- Holds a small round encoder board square on the inner end of a fixed hollow axle, facing a magnet that turns with the wheel.
- Datum: the axle's end face, z = 0, with z pointing outward.
- Axle: bore 14 H6, 8 mm deep, then 10 mm.
- Magnet: on the axis, its face at z = 8.9.
- Board: 26 mm across and 1.2 mm thick, with one edge cut flat at 9.5 mm from the centre. Its outer face belongs 3.2 mm from the magnet. Two M2 x 5 screws hold it, 20 mm apart, on a line parallel to the flat.
- A lead of four 0.8 mm wires comes up the axle's bore and has to reach the board's outer face round the flat edge.
- During assembly a bearing with a 30 mm bore passes over everything here.
- Load: only the board's weight and road shocks. 3,000 a year.

The distance to the magnet fixes the height: 8.9 - 3.2 - 1.2 = 4.5 mm from the axle's end to the board. A flange of that thickness, 26 mm across like the board, also passes the 30 mm bearing.

It is a round part with one close fit, so it is turned from 6061-T6 bar, then slotted and tapped. The spigot is 14.04 mm and 7 mm long. It is pressed in 0.02 to 0.05 mm tight, so nothing can work loose, and it stops 1 mm short of the bottom of the axle's bore.

The wires come up through a 9 mm hole. A slot 6 mm wide and 3.5 mm deep takes them under the board and out past its flat edge, and leaves 1 mm of floor.

The M2 screws reach 3.8 mm into the 4.5 mm flange, so they do not touch the axle.

The model, in CadQuery:

```python
"""Encoder mount. A flanged plug in the axle's inner end; the lead comes up its bore and leaves by a slot under the board."""

import cadquery as cq

MOUNT_SEAT_D = 14
MOUNT_D, MOUNT_T, MOUNT_EDGE = 26, 4.5, 0.3
MOUNT_SPIGOT_D, MOUNT_SPIGOT_L, MOUNT_BORE_D = MOUNT_SEAT_D + 0.04, 7, 9
MOUNT_SLOT_W = 6
MOUNT_SLOT_DEPTH = 3.5
BOARD_SCREW_D = 2
BOARD_SCREW_CIRCLE = 20

MOUNT_OUTSIDE = [(MOUNT_SPIGOT_D / 2 - MOUNT_EDGE, -MOUNT_SPIGOT_L), (MOUNT_SPIGOT_D / 2, 0.8 - MOUNT_SPIGOT_L), (MOUNT_SPIGOT_D / 2, 0), (MOUNT_D / 2, 0)]
MOUNT_RIM = [(MOUNT_D / 2, MOUNT_T - MOUNT_EDGE), (MOUNT_D / 2 - MOUNT_EDGE, MOUNT_T)]

slot = (
    cq.Workplane("XY", origin=(0, -MOUNT_D, MOUNT_T - MOUNT_SLOT_DEPTH))
    .box(MOUNT_SLOT_W, MOUNT_D, MOUNT_SLOT_DEPTH, centered=(True, False, False))
)

mount = (
    cq.Workplane("XZ")
    .polyline([(MOUNT_BORE_D / 2, -MOUNT_SPIGOT_L), *MOUNT_OUTSIDE, *MOUNT_RIM, (MOUNT_BORE_D / 2, MOUNT_T)])
    .close()
    .revolve(360, (0, 0, 0), (0, 1, 0))
    .cut(slot)
    .faces(">Z")
    .workplane(origin=(0, 0, MOUNT_T))
    .pushPoints([(BOARD_SCREW_CIRCLE / 2, 0), (-BOARD_SCREW_CIRCLE / 2, 0)])
    .hole(BOARD_SCREW_D)
)

result = mount
```
